Where each tail boom enters the tail of our drone, a fairing should lead the air from the tube onto the tail. One shape must serve left and right; that makes 120 a year.

Take the boom's axis and the joint with the tail's main sleeve as datum, with forward positive, in mm. At the joint the outside is a circle of 12.9 radius plus the root of a fin. The boom is a 16 tube that slides through whenever the tail is fitted. The fin begins 35 from the boom's axis; its symmetric section is 17.5 thick, with the leading edge 43 ahead of the joint. A pin of 2 diameter sticks 5.3 out of the fin's end towards the boom, 15.7 ahead of the joint, and stops the fin from turning on its spar.

The main sleeve carries nearly all of the fin's air load, about 8 N. There are up to 70 of length ahead of the joint. It sits far aft, so keep it light.

With the main sleeve taking the load, this piece can be foaming PLA. It prints standing on its joint face with the boom's bore upright, so the bore is round and the slim front end comes last.

It is 57.7 mm long. The outer radius falls from 12.9 to 9.8 mm, which leaves at least 1.2 mm of wall at the tip. The bore is 16.3 mm and flares at the mouth to guide the tube in.

The fin's stub is hollow from 14 mm above the axis, with 1.2 mm walls, because solid material there would only add weight at the tail. A block stays solid around the pin, whose hole is 2.2 mm wide for glue. The whole shape is symmetric about the fin's plane, so the same print fits either boom.

The part in FreeCAD (millimetres):

```python
"""Sleeve nose.

x runs forward from the wing's leading edge, so the joint with the main sleeve lies at x = -687.7; y runs from the boom's axis along the fin.
"""

import math
import FreeCAD as App
import Part
from FreeCAD import Vector

TUBE_PLAY = 0.3  # printed bore over a carbon tube
GLUE_GAP = 0.1
LEAD_IN = 0.4
CAMBER_AT = 0.4
TRAILING_EDGE = 1
RIB = 1.2
PIN_OUT, PIN_BOSS = 2.7, 3  # how far a pin stands out of its joint, and its boss about its axis
BOOM_Z = 100
BOOM_D = 16
BOOM_L = 1000
BOOM_FRONT = 238
BOOM_END = BOOM_FRONT - BOOM_L
LEAN, BRIDGE_Z, CORNER_RADIUS = 45, 297, 60
CORNER_CUT = CORNER_RADIUS * math.tan(math.radians(LEAN / 2))
FIN_TOP = (BRIDGE_Z - BOOM_Z) / math.sin(math.radians(LEAN)) - CORNER_CUT
FIN_ROOT = 35
FIN_LEAD, FIN_CHORD, FIN_THICK = (-635, -704), (201, 106), (18.5, 11)  # at the boom, at the top
SLEEVE_ROWS = [(-630, 9.8), (-646, 11.8), (-670, 12.8), (-705, 13), (-750, 13), (-785, 12.2), (-815, 9.6), (-835, 6.4), (-846, 3)]
COLLAR_X = -696
COLLAR_L = 16
SLEEVE_SPLIT = COLLAR_X + COLLAR_L / 2 + 0.3
FIN_PIN_X = -672
PIN_D = 2
PIN_L = 8


def block(x, y, z):
    """A block between two values on each axis."""
    return Part.makeBox(x[1] - x[0], y[1] - y[0], z[1] - z[0], Vector(x[0], y[0], z[0]))


def cone(a, b, d_a, d_b=None):
    """A cylinder from point a to point b, or a cone if it has two diameters."""
    a, b = Vector(*a), Vector(*b)
    if d_b is None:
        return Part.makeCylinder(d_a / 2, (b - a).Length, a, b - a)
    return Part.makeCone(d_a / 2, d_b / 2, (b - a).Length, a, b - a)


def span_bore(shape, x, z, y, d):
    """A bore along the span with a lead-in at its first end."""
    shape = shape.cut(cone((x, y[0], z), (x, y[1], z), d))
    return shape.cut(cone((x, y[0], z), (x, y[0] + math.copysign(LEAD_IN, y[1] - y[0]), z), d + 2 * LEAD_IN, d))


def fin_station(y):
    lead, chord, thick = (a + (b - a) * y / FIN_TOP for a, b in (FIN_LEAD, FIN_CHORD, FIN_THICK))
    return (y, lead, chord, thick / chord, 0, 0, 0)


def foil_point(station, t):
    """The NACA four-digit outline: t is the root of the share of the chord, negative on the underside."""
    y, lead, chord, thickness, camber, incidence, rise = station
    u = t * t
    half = 5 * thickness * chord * (0.2969 * abs(t) - 0.126 * u - 0.3516 * u**2 + 0.2843 * u**3 - 0.1036 * u**4) + TRAILING_EDGE * u / 2
    mean = camber * chord * (1 - ((u - CAMBER_AT) / (CAMBER_AT if u < CAMBER_AT else 1 - CAMBER_AT)) ** 2)
    return Vector(lead - u * chord, y, rise + mean - u * chord * math.tan(math.radians(incidence)) + math.copysign(half, t))


def clamped_spline(points, start_way, end_way):
    """A cubic spline through points at the parameters 0, 1, 2..., with the given derivatives at its ends."""
    last = len(points) - 1
    poles = [points[0], points[0] + start_way * (1 / 3), *points[1:-1], points[-1] - end_way * (1 / 3), points[-1]]
    # the inner poles settle to where the curve meets the points
    for _ in range(60):
        for i in range(1, last):
            before = 1 / 4 if i == 1 else 1 / 6
            after = 1 / 4 if i == last - 1 else 1 / 6
            poles[i + 1] = (points[i] - poles[i] * before - poles[i + 2] * after) * (1 / (1 - before - after))
    curve = Part.BSplineCurve()
    curve.buildFromPolesMultsKnots(poles, [4] + [1] * (last - 1) + [4], [float(k) for k in range(last + 1)], False, 3)
    return curve


def foil_sides(station, wall, start, steps):
    """Top and underside from start to the trailing edge, or the inside of a skin of that wall."""
    end = 1
    while wall and (foil_point(station, end) - foil_point(station, -end)).z < 2 * wall + TRAILING_EDGE:
        end -= 0.0005

    def inset(t):
        way = foil_point(station, t + 1e-5) - foil_point(station, t - 1e-5)
        way.normalize()
        return foil_point(station, t) + Vector(-way.z, 0, way.x) * wall

    sides = []
    for side in (1, -1):
        step = side * (end - start) / steps
        places = [side * start + k * step for k in range(steps + 1)]
        ways = [(inset(t + 1e-3) - inset(t - 1e-3)) * (step / 2e-3) for t in (places[0], places[-1])]
        sides.append(clamped_spline([inset(t) for t in places], *ways))
    return sides


def foil(station, wall=0):
    top, under = foil_sides(station, wall, 0, 8)
    tail = Part.LineSegment(top.EndPoint, under.EndPoint)
    return Part.Wire([top.toShape(), tail.toShape(), under.toShape()])


def panel(station, y0, y1, wall=0):
    return Part.makeLoft([foil(station(y), wall) for y in (y0, y1)], True, True)


def joint_pin_hole(shape, x, z, joint):
    return span_bore(shape, x, z, (joint, joint + PIN_OUT - PIN_L), PIN_D + 2 * GLUE_GAP)


def sleeve_body():
    """The streamlined sleeve round the boom's end, with the stub of the fin."""
    rows = [Vector(x, -r, 0) for x, r in SLEEVE_ROWS]
    spline = Part.BSplineCurve()
    spline.interpolate(rows)
    lines = Part.makePolygon([rows[-1], Vector(rows[-1].x, 0, 0), Vector(rows[0].x, 0, 0), rows[0]])
    profile = Part.Face(Part.Wire([spline.toShape()] + lines.Edges))
    body = profile.revolve(Vector(0, 0, 0), Vector(1, 0, 0), 360)
    body = body.fuse(panel(fin_station, 0, FIN_ROOT))
    return body.cut(cone((SLEEVE_ROWS[0][0] + 1, 0, 0), (BOOM_END, 0, 0), BOOM_D + TUBE_PLAY))


front = SLEEVE_ROWS[0][0]
hollow = panel(fin_station, 14, FIN_ROOT - RIB, RIB)
hollow = hollow.cut(block((SLEEVE_SPLIT - 1, FIN_PIN_X + PIN_BOSS), (FIN_ROOT + PIN_OUT - PIN_L - RIB, FIN_ROOT), (-30, 30)))

nose = sleeve_body()
nose = nose.common(block((SLEEVE_SPLIT, front + 1), (-30, 60), (-30, 30)))
nose = nose.cut(hollow)
nose = nose.cut(cone((front, 0, 0), (front - LEAD_IN, 0, 0), BOOM_D + TUBE_PLAY + 2 * LEAD_IN, BOOM_D))
nose = joint_pin_hole(nose, FIN_PIN_X, 0, FIN_ROOT)

result = nose
Part.show(result)
```
